- This panel closes the left side of a floor-standing steam autoclave and lets the cooling fan's warm air out near the top.
- Positions are from the cabinet's centre at floor level: x right, y rear, z up.
- It lies against the base's skirt and the deck's side flange, both with outer faces at x −248.8. The flange spans z 864 to 880.
- Front: a corner post with its rear face at y −265. Three 4 mm pins point rearward from it at x −237, z 110, 450 and 790. The deck's ledge caps the post from z 834.
- Rear: the rear panel's inner face at y 318.8, with 4.2 mm sheet screws at x −238, z 130, 460 and 790.
- Earth: mains leads run inside the cabinet, so the panel is earthed by a lead to an M4 x 8 weld stud on its inner face, at y 225, z 130. The stud is a separate piece.
- Service staff take it off with only the rear panel removed.
- Outlet: at least 40 cm² free, below the deck's flange.
- Outside limit x −252; bottom edge at z 45.
- It carries no vessel load. 400 a year.

With no load to carry, 1.2 mm DC01 is enough, laser cut, folded and powder coated. Front and rear edges turn in to 21 mm deep flanges, which stiffen the 828 mm high skin and hold the fixings.

The front flange has three 4.4 mm holes that slide over the post's pins. The rear flange has 3.3 mm pilot holes for the rear panel's screws. Once those are out, the side slides back off its pins, with no screw showing on the side.

The deck's ledge would hit the front flange, so the flange stops at z 833. The skin runs on to z 873 and laps the deck's flange.

Warm air leaves through 51 slots of 22 × 5 mm in three rows, about 53 cm² in all. The rows end at z 854.5, below the deck's flange. Edges of outline and vents are broken 0.3 mm on both faces.

The earth stud isn't in the model. It is welded on before coating and capped while the panel is coated, because powder on its thread or seat would insulate the lead. With the rear panel off, the lead's nut is undone from behind before the side comes away, and it must be refitted with the side.

The model, in CadQuery:

```python
"""Left panel."""

import cadquery as cq

HALF = 250
REAR = 320
SKIRT_Z = 45
PANEL = 1.2
LEDGE_Z = 834
SIDE_TOP = 873
BACK = REAR - PANEL
POST_Y = -265
VENT_Z = 843
PILOT = 3.3
EDGE_BREAK = 0.3  # on the cabinet's cut edges
FLANGE = 21
HEIGHT = SIDE_TOP - SKIRT_Z

POST_PINS = [(13 - HALF, z) for z in (110, 450, 790)]  # a side slides back off these once the rear panel is off
REAR_SCREWS = [(-238, z) for z in (130, 460, 790)]


def break_edges(part):
    """Chamfers outline and vents of the panel on both faces; small round holes are drawn plain."""

    def is_rim(e):
        across_sheet = abs(e.Length() - PANEL) < 0.001
        bend_line = e.Length() > 700 and e.Center().x < 5 - HALF
        return not across_sheet and not bend_line

    return part.edges().filter(is_rim).chamfer(EDGE_BREAK)


inside = (
    cq.Workplane("XY", origin=(PANEL - HALF, POST_Y + PANEL, SKIRT_Z))
    .box(FLANGE, BACK - POST_Y - 2 * PANEL, HEIGHT, centered=False)
    .edges("|Z and <X")
    .fillet(PANEL)
)
part = (
    cq.Workplane("XY", origin=(-HALF, POST_Y, SKIRT_Z))
    .box(FLANGE, BACK - POST_Y, HEIGHT, centered=False)
    .edges("|Z and <X")
    .fillet(2 * PANEL)
    .cut(inside)
)

# the front flange ends under the deck's ledge
part = part.cut(
    cq.Workplane("XY", origin=(-HALF, POST_Y, LEDGE_Z - 1))
    .box(HALF, 3, SIDE_TOP - LEDGE_Z + 1, centered=False)
)

vents = (
    cq.Workplane("YZ", origin=(-HALF, 12, VENT_Z))
    .rarray(30, 9, 17, 3)
    .slot2D(22, 5)
    .extrude(PANEL)
)
part = break_edges(part.cut(vents))

pin_holes = (
    cq.Workplane("XZ", origin=(0, POST_Y + PANEL, 0))
    .pushPoints(POST_PINS)
    .circle(4.4 / 2)
    .extrude(6)
)
screw_holes = (
    cq.Workplane("XZ", origin=(0, REAR, 0))
    .pushPoints(REAR_SCREWS)
    .circle(PILOT / 2)
    .extrude(6)
)

result = part.cut(pin_holes).cut(screw_holes)
```
